Twelve tooth segments, each a stack of sheets, form the stator ring of a 750 W servo motor; design the sheet that ends each stack, whose outline all the other sheets will share. In mm from the motor's axis, with the tooth along x, the ring is 75.08 outside and 47 inside, each segment spans 30° and must lock to its equals on both sides, and the sheet before this one has two round pegs, 1.5 wide and 0.25 high, at x 26.5 and 31.5. The tooth takes 45 turns of 0.75 wire over 0.2 paper and up to 0.6 N m at 250 Hz; an insulator's tab, 2 wide, enters the back at x 35.25. The ring is shrunk into an aluminium housing bored to 75, whose 2 mm pin enters the back of one segment, as far in as x 36.5, and clocks the ring. The need is 240,000 a year.

At 250 Hz the iron must be laminated, and 0.5 mm M400-50A stamps well in a progressive die.

The tooth is 6.4 mm wide. Its flux splits in two at the yoke, so each side needs 3.2 mm of iron; the yoke has about 3.5 mm at the joint, under the weld groove. Beside the back slot it drops to about 2.6 mm for a short way, and the flux is denser there. A shoe 9.6 mm wide holds the coil and leaves a slot under 3 mm.

A round knob of 0.8 mm radius on one side slides endwise into a socket on the next segment, 0.02 mm larger. Its neck is narrower than the knob, so the joint can't pull open. A small groove at each outer corner keeps the weld seam below the ring's surface. A slot 2.1 mm wide in the back takes the insulator's tab and, on one segment, the housing's pin.

Two 1.5 mm holes receive the last pegs. Having no pegs of its own, this sheet parts one stack from the next in the die.

The part in CadQuery (millimetres):

```python
"""Stator end lamination. The last sheet of a segment"""

import math
import cadquery as cq

SLOTS, STATOR_D, STATOR_BORE = 12, 75, 47
SHEET = 0.5
TOOTH_W, SHOE_W, SHOE_BACK, SLOT_FLOOR = 6.4, 9.6, 24.5, 33.5  # a slot's floor is square to the joint between two segments
DOVETAIL_AT, DOVETAIL_R, DOVETAIL_REACH, DOVETAIL_PLAY, WELD_GROOVE = 35.3, 0.8, 0.5, 0.02, 0.5
BACK_SLOT_W, BACK_SLOT_FLOOR = 2.1, 35.2  # down each segment's back, for the insulators' tabs and the stator pin
INTERLOCK_D = 1.5
TOOTH_INTERLOCKS = [(26.5, 0), (31.5, 0)]
STATOR_SHRINK = 0.08  # interference on the diameter; at 100 C the housing gives up 0.055 of it


def polar(radius, angle):
    return radius * math.cos(math.radians(angle)), radius * math.sin(math.radians(angle))


HALF_PITCH = 180 / SLOTS
JOINT_COS, JOINT_SIN = polar(1, HALF_PITCH)


def at_joint(along, off):
    """A point by the joint on a segment's +y side: along the joint from the axis, and off it toward the tooth."""
    return along * JOINT_COS + off * JOINT_SIN, along * JOINT_SIN - off * JOINT_COS


def on_floor(y, inset=0):
    """A point of the slot's floor, or so far off it toward the axis."""
    return (SLOT_FLOOR - inset - y * JOINT_SIN) / JOINT_COS, y


def half_slot(inset, off):
    """Three corners of the room beside a tooth, so far clear of the iron and off the joint: from the slot's mouth to the tooth's root."""
    x, y = SHOE_BACK + inset, TOOTH_W / 2 + inset
    return [(x, (x * JOINT_SIN - off) / JOINT_COS), (x, y), on_floor(y, inset)]


def both_sides(side):
    return [*[(x, -y) for x, y in side], *reversed(side)]


def segment_outline():
    """One tooth with its share of the yoke, along +x. A round dovetail on one side locks into the next segment's; the weld lies in a groove."""
    outer = (STATOR_D + STATOR_SHRINK) / 2
    side = [(STATOR_BORE / 2 - 2, SHOE_W / 2), (SHOE_BACK, SHOE_W / 2), *half_slot(0, 0)[1:], at_joint(SLOT_FLOOR, 0), at_joint(STATOR_D, 0)]
    socket = at_joint(DOVETAIL_AT, DOVETAIL_REACH)
    ring = cq.Workplane("XY").circle(outer).circle(STATOR_BORE / 2).extrude(SHEET)
    dovetail = cq.Workplane("XY").moveTo(*at_joint(DOVETAIL_AT, -DOVETAIL_REACH)).circle(DOVETAIL_R).extrude(SHEET)
    back_slot = (
        cq.Workplane("XY")
        .box(5, BACK_SLOT_W, SHEET, centered=(False, True, False))
        .edges("|Z")
        .fillet(0.25)
        .translate((BACK_SLOT_FLOOR, 0, 0))
    )
    return (
        cq.Workplane("XY")
        .polyline(both_sides(side))
        .close()
        .extrude(SHEET)
        .intersect(ring)
        .edges("|Z")
        .filter(lambda e: abs(abs(e.Center().y) - SHOE_W / 2) < 0.01)
        .fillet(0.3)
        .union(dovetail)
        .cut(cq.Workplane("XY").moveTo(socket[0], -socket[1]).circle(DOVETAIL_R + DOVETAIL_PLAY).extrude(SHEET))
        .cut(
            cq.Workplane("XY")
            .pushPoints([polar(outer, HALF_PITCH), polar(outer, -HALF_PITCH)])
            .circle(WELD_GROOVE)
            .extrude(SHEET)
        )
        .cut(back_slot)
    )


outline = segment_outline()
places = TOOTH_INTERLOCKS

sheet = outline.cut(cq.Workplane("XY").pushPoints(places).circle(INTERLOCK_D / 2).extrude(SHEET))

result = sheet
```
